Fixed housing of a guided air cylinder. Datum: centre of the rear face, z forward, x through the three rods.

- Piston seal: bore 32, free diameter 32.6, enters from the front; its centre travels z = 15.6 to 41
- Rear cover: 33.9 x 4.5 from z = 3; O-ring 33.5 x 1.5; ring DIN 472-34
- Collar: spigot 32.9 from z = 46, gasket at 47 to 49; flange 41.7, z = 50.2 to 52.5; ring DIN 472-42
- Bushes 23 x 40 from z = 13, at x = ±40; 20 mm rods pass out behind
- Two G1/8 ports on -y; a 3.5 mm ball can plug a drilling
- Rear screws M6 or M8 on 80 x 38; on +y, M8 at x = ±50, z = 10 and 40
- Four round 4 mm switches, inside the outline
- 1.5 MPa proof; 2.5 kN stops
- Room 130 x 55, front face below z = 56.8
- 10,000 a year

The section is the same along the whole length apart from holes, so an extrusion in 6063-T6 with three cored holes suits 10,000 a year. The die also gives the switch grooves and two T-slots for M3 nuts. The bore is honed and the body hard anodised.

The front ring's groove is 44.5 across. A thickness of 48 leaves 1.75 mm outside it. Recesses 9.5 deep in both broad faces keep the switches inside the outline.

The ports sit beside the bore, so 2.5 mm drillings carry the air in. The front one goes by a riser that the ball plugs, and opens in the collar's 33 mm seat, where the free seal passes without touching.

Rear threads are M6, as M8 would leave 1 mm to the broad faces. The side M8 holes are drilled 13 deep, which leaves 1.3 mm to the bush seats; at 15 they would break through.

CAD program (build123d, mm):

```python
"""Body."""

from math import cos, radians, sin, tan
from build123d import *

BORE, STROKE = 32, 25
TRAVEL = STROKE + 0.4  # from bumper to bumper: the stroke is 25 +1.5/0
GUIDE_PITCH, GUIDE_BORE = 80, 20
GUIDES = [(side * GUIDE_PITCH / 2, 0) for side in (-1, 1)]
EDGE = 0.3  # edge break
LEAD = 0.5  # lead-in chamfer
SEAL_RAMP = 30  # degrees, wherever a seal or a bush is pushed over an edge
RAMP_L = 0.9
RAMP_RISE = RAMP_L * tan(radians(SEAL_RAMP))
END_PLAY = 0.1  # of a ring in its groove, and of what the ring retains
DRILL_POINT = 140
M6 = (6, 1, 5, 6.6)
M8 = (8, 1.25, 6.8, 8.8)
G1_8 = (9.728, 0.907, 8.8, 10)  # ISO 228 G1/8; the narrow mouth of ISO 1179-1 leaves a flat under the fitting's seal
BODY_W, BODY_T, BODY_L = 114, 48, 56
BODY_R = 2
RECESS_X0, RECESS_X1, RECESS_DEPTH = 17.5, 32, 9.5  # its rim by the bore, the end of its floor by the guide
RECESS_FLANK, RECESS_LEAN = 45, 20  # degrees: the flank by the bore, the flank by the guide
RECESS_ROOT_R, RECESS_RIM_R = 1.5, 6
SWITCH_D, SWITCH_SLIT, SWITCH_SUNK = 4.3, 3.2, 3.2  # grooves for round 4 mm switches
SWITCH_ALONG = (4.2, 10.7)  # down the flank from its rim
SLOT_X, SLOT_SLIT, SLOT_LIP, SLOT_W, SLOT_DEPTH = 50.5, 3.2, 1.8, 5.9, 4.6  # T-slots for ISO 4032 M3 nuts
DIE_R = 0.4  # least corner radius of the extrusion
FRONT_RING = (42, 1.75, 44.5, 4.1, 5.9, 2.5, 10)  # DIN 472
REAR_RING = (34, 1.5, 35.7, 3.3, 5.4, 2.5, 7)  # DIN 472
COVER_SEAT = REAR_RING[0]
REAR_RIM = 1.5  # both rims are narrower than DIN 472 asks for a ring's full load; the hardest stop shears them with 15 MPa
COVER_Z = REAR_RIM + REAR_RING[1]
COVER_T = 4.5
GLAND_DEPTH = 1.15
GLAND_W = 2
REAR_GLAND_Z = COVER_Z + 1
BUMPER_PROUD = 1
CARRIER_Z = COVER_Z + COVER_T + BUMPER_PROUD  # retracted
CARRIER_FLANGE = 1.4
PILOT = 1.5
MAGNET_T = 3
MAGNET_PLAY = 0.2
CARRIER_L = CARRIER_FLANGE + MAGNET_T + MAGNET_PLAY + PILOT  # the hub bottoms, so the bolt doesn't crush the magnet
PISTON_Z = CARRIER_Z + CARRIER_L - PILOT
PISTON_L = 5.5
COLLAR_SEAT = FRONT_RING[0]
FRONT_RIM = 1.75
FRONT_RING_Z = BODY_L - FRONT_RIM - FRONT_RING[1]
COLLAR_Z = PISTON_Z + PISTON_L + TRAVEL + BUMPER_PROUD
FLANGE_T = 2.3
SEAT_FLOOR_Z = FRONT_RING_Z - FLANGE_T - END_PLAY
SPIGOT_SEAT = BORE + 1  # wider than the free piston seal, which passes the air drilling untouched
BORE_END_Z = COLLAR_Z - 2  # beyond the middle of the piston seal with the bumper squashed flat
GUIDE_MOUTH, GUIDE_MOUTH_DEPTH = 26, 3
BUSH_SEAT, BUSH_L = 23, 40  # H7, for an ISO 3547 wrapped bush
BUSH_Z = BODY_L - GUIDE_MOUTH_DEPTH - BUSH_L
TAIL_BORE = GUIDE_BORE + 1  # leaves the shoulder that the bush stops on
PORT_X, PORT_Z = -21.5, (8.5, 45)  # extend, retract
PORT_TAPPED, PORT_DRILLED = 8, 10.5
AIR_D, AIR_SLANT = 2.5, 24
AIR_RAISED = 1.5  # the rear drilling opens above the cover's seat
FRONT_AIR_Z = COLLAR_Z + 0.4  # in the spigot's seat, between the bore's lead-in and the gasket
FRONT_AIR_DIP = 30  # degrees down to the riser: the drill's chuck passes the far rim of the collar seat
REAR_AIR_DEPTH, LINK_DEPTH = 20, 9  # from the middle of the port
RISER_R, RISER_ANGLE = 27, 203
RISER = (RISER_R * cos(radians(RISER_ANGLE)), RISER_R * sin(radians(RISER_ANGLE)))
RISER_D, RISER_DEPTH = 3, 19
BALL_D = 3.5
BALL_SEAT_D, BALL_SEAT_DEPTH = BALL_D - 0.05, 4
REAR_PITCH, REAR_TAPPED, REAR_DRILLED = (80, 38), 20, 23  # M6: M8 would leave only 1 mm to the broad faces
SIDE_PITCH, SIDE_FIRST, SIDE_TAPPED, SIDE_DRILLED = (100, 30), 16, 11, 13  # M8, cut with a bottoming tap
SIDE_HOLES = [(side * SIDE_PITCH[0] / 2, BODY_L - SIDE_FIRST - row * SIDE_PITCH[1]) for side in (-1, 1) for row in (0, 1)]
DOWN = (Align.CENTER, Align.CENTER, Align.MAX)


def point_length(d):
    """Height of a drill's cone."""
    return d / 2 / tan(radians(DRILL_POINT / 2))


def half_section(*points):
    """A closed outline of (radius, z), to revolve about z."""
    with BuildSketch(Plane.XZ) as section:
        with BuildLine():
            Polyline(*points, close=True)
        make_face()
    return section.sketch


def drilled(d, depth):
    """What a drill takes out, down from z = 0."""
    return Solid.revolve(half_section((0, 0), (d / 2, 0), (d / 2, -depth), (0, -depth - point_length(d))).face(), 360, Axis.Z)


def tapped(thread, full, depth, start=0):
    """What drill, countersink and tap take out, down from z = 0; the thread begins at start."""
    major, _, core, sink = thread
    section = half_section((0, -start), (sink / 2, -start), (major / 2, -start - (sink - major) / 2), (major / 2, -full),
                           (core / 2, -full), (core / 2, -depth), (0, -depth - point_length(core)))
    return Solid.revolve(section.face(), 360, Axis.Z)


def ring_groove(ring, z):
    """The corners of a retaining ring's groove, upward from z."""
    bore, thickness, groove = ring[:3]
    top = z + thickness + END_PLAY
    return [(bore / 2, z), (groove / 2, z), (groove / 2, top), (bore / 2, top)]


def air_drillings():
    """Start, direction and depth: rear port to bore, front port to riser, bore to riser."""
    across, along = sin(radians(AIR_SLANT)), cos(radians(AIR_SLANT))
    y = (PORT_DRILLED - BODY_T) / 2
    outward = Vector(*RISER).normalized()
    dip = radians(FRONT_AIR_DIP)
    down = outward * cos(dip) - Vector(0, 0, sin(dip))
    wall = outward * SPIGOT_SEAT / 2 + Vector(0, 0, FRONT_AIR_Z)
    return [(Vector(PORT_X, y, PORT_Z[0] + AIR_RAISED), Vector(across, along, 0), REAR_AIR_DEPTH),
            (Vector(PORT_X, y, PORT_Z[1]), Vector(-across, along, 0), LINK_DEPTH),
            (wall - down, down, 1 + (RISER_R - SPIGOT_SEAT / 2) / cos(dip))]


def body_outline():
    """The extruded section without its grooves: a block with a recess in each broad face."""
    face, floor = BODY_T / 2, BODY_T / 2 - RECESS_DEPTH
    rim = RECESS_X1 + RECESS_DEPTH * tan(radians(RECESS_LEAN))
    with BuildSketch() as outline:
        RectangleRounded(BODY_W, BODY_T, BODY_R)
        with BuildSketch(mode=Mode.SUBTRACT):
            Polygon((RECESS_X0, face), (RECESS_X0 + RECESS_DEPTH / tan(radians(RECESS_FLANK)), floor), (RECESS_X1, floor), (rim, face), align=None)
            mirror(about=Plane.XZ)
        for x, radius in ((RECESS_X1, RECESS_ROOT_R), (rim, RECESS_RIM_R)):
            fillet([v for v in outline.vertices() if abs(v.X - x) < 0.01], radius)
    return outline.sketch


def body_section():
    """The extruded section with its two T-slots and four switch grooves."""
    outline = body_outline()
    with BuildSketch() as slot:
        with Locations((0, SLOT_LIP)):
            Rectangle(SLOT_W, SLOT_DEPTH - SLOT_LIP, align=(Align.CENTER, Align.MIN))
        Rectangle(SLOT_SLIT, SLOT_DEPTH)
    with BuildSketch() as grooves:
        with Locations(Location((RECESS_X0, -BODY_T / 2), RECESS_FLANK)):
            with Locations(*[(along, SWITCH_SUNK) for along in SWITCH_ALONG]):
                Circle(SWITCH_D / 2)
                Rectangle(SWITCH_SLIT, SWITCH_SUNK + LEAD, align=(Align.CENTER, Align.MAX))
        mirror(about=Plane.XZ)
    with BuildSketch() as section:
        add(outline)
        add(grooves.sketch, mode=Mode.SUBTRACT)
        with Locations((-SLOT_X, -BODY_T / 2), (SLOT_X, -BODY_T / 2)):
            add(slot.sketch, mode=Mode.SUBTRACT)
        lips = [v for v in section.vertices() if all(v.distance_to(corner) > DIE_R for corner in outline.vertices())]
        fillet(lips, DIE_R)
    return section.sketch


bore, rear, spigot, front = BORE / 2, COVER_SEAT / 2, SPIGOT_SEAT / 2, COLLAR_SEAT / 2
tail, seat, mouth = TAIL_BORE / 2, BUSH_SEAT / 2, GUIDE_MOUTH / 2
shoulder, bush_top = COVER_Z + COVER_T + END_PLAY, BUSH_Z + BUSH_L
cylinder = half_section(
    (0, 0), (rear + LEAD, 0), (rear, LEAD), *ring_groove(REAR_RING, REAR_RIM),
    (rear, REAR_GLAND_Z), (rear + GLAND_DEPTH, REAR_GLAND_Z), (rear + GLAND_DEPTH, REAR_GLAND_Z + GLAND_W), (rear, REAR_GLAND_Z + GLAND_W),
    (rear, shoulder), (bore, shoulder), (bore, BORE_END_Z), (spigot, BORE_END_Z + RAMP_L),
    (spigot, SEAT_FLOOR_Z - RAMP_L), (spigot + RAMP_RISE, SEAT_FLOOR_Z), (front, SEAT_FLOOR_Z),
    *ring_groove(FRONT_RING, FRONT_RING_Z - END_PLAY), (front, BODY_L - LEAD), (front + LEAD, BODY_L), (0, BODY_L))
guide = half_section(
    (0, 0), (tail + LEAD, 0), (tail, LEAD), (tail, BUSH_Z), (seat, BUSH_Z), (seat, bush_top - RAMP_L), (seat + RAMP_RISE, bush_top),
    (mouth, bush_top), (mouth, BODY_L - EDGE), (mouth + EDGE, BODY_L), (0, BODY_L))
with BuildPart() as body:
    extrude(body_outline(), BODY_L)
    ends = body.edges().group_by(Axis.Z)
    chamfer(ends[0] + ends[-1], EDGE)
    extrude(body_section(), BODY_L, mode=Mode.INTERSECT)
    revolve(cylinder, Axis.Z, mode=Mode.SUBTRACT)
    with Locations(*GUIDES):
        add(Solid.revolve(guide.face(), 360, Axis.Z), mode=Mode.SUBTRACT)
    # Ports and air ways
    with Locations(*[Plane((PORT_X, -BODY_T / 2, z), z_dir=(0, -1, 0)) for z in PORT_Z]):
        add(tapped(G1_8, PORT_TAPPED, PORT_DRILLED), mode=Mode.SUBTRACT)
    with Locations((*RISER, BODY_L)):
        add(drilled(RISER_D, RISER_DEPTH), mode=Mode.SUBTRACT)
        Cylinder(BALL_SEAT_D / 2, BALL_SEAT_DEPTH, align=DOWN, mode=Mode.SUBTRACT)
    for start, way, depth in air_drillings():
        with Locations(Plane(start, z_dir=-way)):
            add(drilled(AIR_D, depth), mode=Mode.SUBTRACT)
    # Mounting holes in the rear face and the far face
    with Locations(Plane((0, 0, 0), x_dir=(1, 0, 0), z_dir=(0, 0, -1))), GridLocations(*REAR_PITCH, 2, 2):
        add(tapped(M6, REAR_TAPPED, REAR_DRILLED), mode=Mode.SUBTRACT)
    with Locations(*[Plane((x, BODY_T / 2, z), z_dir=(0, 1, 0)) for x, z in SIDE_HOLES]):
        add(tapped(M8, SIDE_TAPPED, SIDE_DRILLED), mode=Mode.SUBTRACT)

result = body.part
```
